Each step of a toy drummer should end in a drum beat. The arm carries the drumstick, is lifted by a passing crank boss, and falls back by its own weight. One design has to serve both sides of the robot.

Datum: the arm's pivot.
- Pivot pin: 3.6 mm diameter, with 3.7 mm between collar and barbs.
- Drumstick: 3.6 mm diameter, square to the arm and 17.3 mm from the pivot, pushed in by hand from the outer side.
- At rest the stick hangs 22° below level, ahead of the pivot.
- Crank boss: 5.8 mm diameter, spanning the whole gap between the pivot pin's collar and barbs. It circles at 6 mm radius round an axis 14.5 mm behind and 1.1 mm below the pivot, moving down at the front.
- The boss must raise the stick by at least 45° once a turn and then let go.
- The kit's other builds need a spare hole for the same pin, 4.9 mm from the pivot toward the stick.
- If a child holds the arm, the crank stalls at 16 N·mm. The boss then pushes with 2.7 N if the stick is held down on the drum, but with 9.4 N if it is held at 55° of lift, where the push passes only 1.7 mm from the crank's axis.
- Need: 200,000 a year.

The arm needs a tail for the boss to press. Its round end is centred 5.8 mm behind the pivot, and it is bent down by 24°, so that it lies almost level while the stick rests on the drum, right in the boss's path. The boss pushes it down until the stick has risen 56°, then slides off the tail's round end and the arm drops.

The arm is 3.5 mm thick, with 0.1 mm of play on each side, and turns freely on a 3.8 mm hole. It is 6.4 mm wide. An arm held at 55° of lift sees 9.4 × 5.8 = 55 N·mm at the pivot, about 3 MPa, so ABS is ample. Over the last degree the tail need give only about 0.1 mm more, which the pin's play allows.

The stick's hole has 0.1 mm of play and three gripping ribs. Every hole has a lead-in on both faces. The arm is symmetrical about its middle plane, where the mould parts, so the same piece fits left and right.

A second pin hole lies 4.9 mm ahead of the pivot, joined to it by a narrow slot.

CAD program (CadQuery, mm):

```python
"""Arm. The pivot at the origin, the stick's hole out along +X, the middle plane on z = 0."""

from math import cos, radians, sin, tan
import cadquery as cq

FIT = 0.1  # play of a push fit's wall, on the diameter
CRUSH = 0.15
RIB_ANGLE, RIB_LAND, RIB_RAMP = 60, 0.04, 15  # slim ribs: 10 to 30 N seats or draws a piece, and the wall sees under 20 MPa
LEAD_IN = 0.3
PIN_HOLE = 3.8
LINK_W, LINK_T = 6.4, 3.5
ARM_L, ARM_SPARE, TAIL_L, TAIL_BEND = 17.3, 4.9, 5.8, 24
STICK_D = 3.6


def polar(length, angle, start=(0, 0)):
    return (start[0] + length * cos(radians(angle)), start[1] + length * sin(radians(angle)))


def crush_ribs(d, half, angles, crush=CRUSH):
    """Ribs round a peg of the size d, from -half to half; each begins with a ramp at both ends."""
    crest, height, flank = (d - crush) / 2, 0.25, tan(radians(RIB_ANGLE / 2))
    ramp = half - 0.15 / tan(radians(RIB_RAMP))
    core = (
        cq.Workplane("XZ")
        .polyline([(0, -half), (crest + 0.15, -half), (crest, -ramp), (crest, ramp), (crest + 0.15, half), (0, half)])
        .close()
        .revolve(360, (0, 0), (0, 1))
        .rotate((0, 0, 0), (0, 0, 1), 15)
    )
    side = RIB_LAND / 2 + height * flank
    rib = (
        cq.Workplane("XY")
        .polyline([(crest - RIB_LAND / 2 / flank, 0), (crest + height, -side), (crest + height, side)])
        .close()
        .extrude(half, both=True)
        .cut(core)
    )
    return [rib.rotate((0, 0, 0), (0, 0, 1), angle) for angle in angles]


tail = (
    cq.Workplane("XY")
    .center(*polar(TAIL_L / 2, 180 + TAIL_BEND))
    .slot2D(TAIL_L + LINK_W, LINK_W, TAIL_BEND)
    .extrude(LINK_T / 2, both=True)
)
part = (
    cq.Workplane("XY")
    .center(ARM_L / 2, 0)
    .slot2D(ARM_L + LINK_W, LINK_W)
    .extrude(LINK_T / 2, both=True)
    .union(tail)
)

# the stick's hole, with the same lead-in as the outline
part = (
    part.faces(">Z").workplane(origin=(0, 0, 0))
    .pushPoints([(ARM_L, 0)])
    .hole(STICK_D + FIT)
    .faces("|Z").edges()
    .chamfer(LEAD_IN)
)

# the pin holes
part = (
    part.faces(">Z").workplane(origin=(0, 0, 0))
    .pushPoints([(0, 0), (ARM_SPARE, 0)])
    .hole(PIN_HOLE)
    .faces("|Z").edges(cq.selectors.RadiusNthSelector(0))
    .chamfer(0.1)
)

# the slit between the pin holes
part = part.cut(cq.Workplane("XY").box(ARM_SPARE, 1.2, LINK_T).translate((ARM_SPARE / 2, 0, 0)))

for rib in crush_ribs(STICK_D, LINK_T / 2 - LEAD_IN, (0, 120, 240)):
    part = part.union(rib.translate((ARM_L, 0, 0)))

result = part
```
